At the front end of each stator tooth in a 200 V servo motor, a coil must turn round the iron without touching it or spilling off; twelve teeth a motor make 240,000 pieces a year. Taking the stack's end face and the motor's axis as datums, the tooth is 2.8 mm wide and runs from 10.8 to 16 mm radius, with the next tooth 30° away, and the yoke behind it has a 1.1 mm wide notch centred at 17.1 mm. The coil is 13 turns wide and five layers high in 0.38 mm wire, films 0.13 mm thick lap 2 mm past the stack on all sides of the winding window, the frame's bore is 36 mm, the rotor inside the teeth is 19.4 mm across, a bracket begins 5.3 mm above the stack, and the winding runs at about 100 °C.

Glass-filled, flame-retardant PA6 insulates, stays stiff under winding tension at 100 °C and moulds quickly.

The saddle is 2.8 mm wide, flush with the tooth, so the side films run straight on to it. It stands 2.5 mm high: 2 mm for the films' lap and 0.5 mm for the rounded edges over which the wire bends.

The cheeks stand 5.2 mm apart, which is 13 x 0.38 mm of wire plus two films, so the first layer fills the width and guides the next. Five layers reach at most 2.5 + 1.9 = 4.4 mm, and the cheeks are 4.8 mm high. The outer one ends at 17.5 mm radius, 0.5 mm inside the frame. The inner one is 0.8 mm thick, so its face is 10 mm from the axis and clears the rotor by 0.3 mm.

A 1 mm peg, 1.5 mm long, enters the yoke's notch with 0.05 mm of play each side. It places the piece sideways at the yoke but does not grip, and the piece can still turn about it or slide outward, as the notch is open at the yoke's back. So the winding fixture must hold the piece down, in line with the tooth and at its radius, until the coil traps it. The cheeks have 0.5° of draft, drawn away from the flat face on the stack.

The model, in build123d:

```python
"""Front insulator."""

from build123d import *

TOOTH_W = 2.8
SHOE_X = 10.8
YOKE_X = 16
PEG_X = 17.1
PEG_D = 1
PEG_L = 1.5
LINER_T = 0.13
LINER_LAP = 2
CHEEK_H, CHEEK_T, CHEEK_R, SADDLE_R = 4.8, 0.8, 17.5, 0.5
INNER_CHEEK_W = 4.8
OUTER_CHEEK_W = 6.8
MOULD_DRAFT = 0.5


def outer_cheek(width, z=0, inset=0):
    with BuildSketch(Plane.XY.offset(z)) as s:
        with Locations((YOKE_X + inset, 0)):
            Rectangle(CHEEK_R, width, align=(Align.MIN, Align.CENTER))
        Circle(CHEEK_R - inset, mode=Mode.INTERSECT)
    return s.sketch


outer_h = CHEEK_H

with BuildPart() as p:
    with BuildSketch(Plane.YZ.offset(SHOE_X - LINER_T)) as s:
        Rectangle(TOOTH_W, LINER_LAP + SADDLE_R, align=(Align.CENTER, Align.MIN))
        fillet(s.vertices().group_by(Axis.Y)[-1], SADDLE_R)
    extrude(amount=YOKE_X - SHOE_X + 2 * LINER_T)
    with BuildSketch():
        with Locations((SHOE_X, 0)):
            Rectangle(CHEEK_T, INNER_CHEEK_W, align=(Align.MAX, Align.CENTER))
    extrude(amount=CHEEK_H, taper=MOULD_DRAFT)
    extrude(outer_cheek(OUTER_CHEEK_W), amount=outer_h, taper=MOULD_DRAFT)
    with BuildSketch():
        with Locations((PEG_X, 0)):
            Circle(PEG_D / 2)
        Circle(CHEEK_R, mode=Mode.INTERSECT)
    extrude(amount=-PEG_L)

result = p.part
```
